- Two of these plates, side by side, form the bell crank that passes a finger's bending on to its middle joint in a hand exoskeleton.
- Datum: the crank's hinge. A brass journal, 3.46 mm in diameter, carries each plate there.
- Long arm: pin at (20, 12.5), loaded by a link with up to 9 N.
- Short arm: pin at (−10.5, 1), loaded by a second link with up to 22 N. The pair shares both loads.
- The pins have ground ends of 2.015 mm and shoulders that hold the plates 3.8 mm apart. They must not work loose.
- Across the finger each plate has 1.6 mm of room, from the pin's shoulder to the journal's.
- The crank turns 127° at every stroke. Sweat and disinfectant reach it.
- 1,200 a year.

This is a flat lever with three holes, needed 1,200 times a year: a laser blank. A stamping die would be slow to pay off at that number.

The room of 1.6 mm takes 1.5 mm sheet and leaves 0.1 mm of side play. I choose 304, passivated: it withstands sweat and disinfectant, runs well on the brass journal, and grips a pressed pin in so little thickness.

A laser edge is too rough and tapered for a bearing or a press fit, so the holes are finished in a jig. The hinge hole is 3.5 mm, for 0.04 mm of play. The pin holes are 2.0 mm, 0.015 mm under the pins, so both pins stay put without heads or clips.

The outline follows the two arms with wide curves of up to 20 mm radius and closes round each pin with 2.4 mm corners.

The part in FreeCAD (millimetres):

```python
"""Crank plate."""

import math

import FreeCAD as App
import Part
from FreeCAD import Vector

HUB_D = 3.5
CRANK_HUB, CRANK_TOP = (-20.5, 34.5), (-0.5, 47)  # from the middle joint
CRANK_END = (-31, 35.5)
PLATE = 1.5
PIN_D = 2


def outline(*corners):
    """A face inside corners (x, y, radius)."""
    points = [Vector(x, y, 0) for x, y, _ in corners]
    arcs = []
    for i, (x, y, radius) in enumerate(corners):
        corner = points[i]
        to_last = (points[i - 1] - corner).normalize()
        to_next = (points[(i + 1) % len(points)] - corner).normalize()
        inward = (to_last + to_next).normalize()
        half = to_last.getAngle(to_next) / 2
        setback = radius / math.tan(half)
        start = corner + to_last * setback
        middle = corner + inward * (radius / math.sin(half) - radius)
        end = corner + to_next * setback
        arcs.append((start, middle, end))

    edges = []
    for i, (start, middle, end) in enumerate(arcs):
        next_start = arcs[(i + 1) % len(arcs)][0]
        edges.append(Part.Arc(start, middle, end).toShape())
        edges.append(Part.LineSegment(end, next_start).toShape())
    return Part.Face(Part.Wire(edges))


def crank_flat():
    return outline((-33.6, 33.2, 2.4), (-19, 31, 5), (-11, 39.5, 20), (3, 45.5, 2.4), (1, 50.5, 2.4), (-13, 44.5, 20), (-21.5, 38, 5), (-33.6, 38.2, 2.4))


def hole(center, diameter):
    return Part.makeCylinder(diameter / 2, PLATE + 2, Vector(*center, -PLATE - 1))


plate = crank_flat().extrude(Vector(0, 0, -PLATE))
plate = plate.cut(hole(CRANK_HUB, HUB_D))
for center in (CRANK_TOP, CRANK_END):
    plate = plate.cut(hole(center, PIN_D))

result = plate
Part.show(result)
```
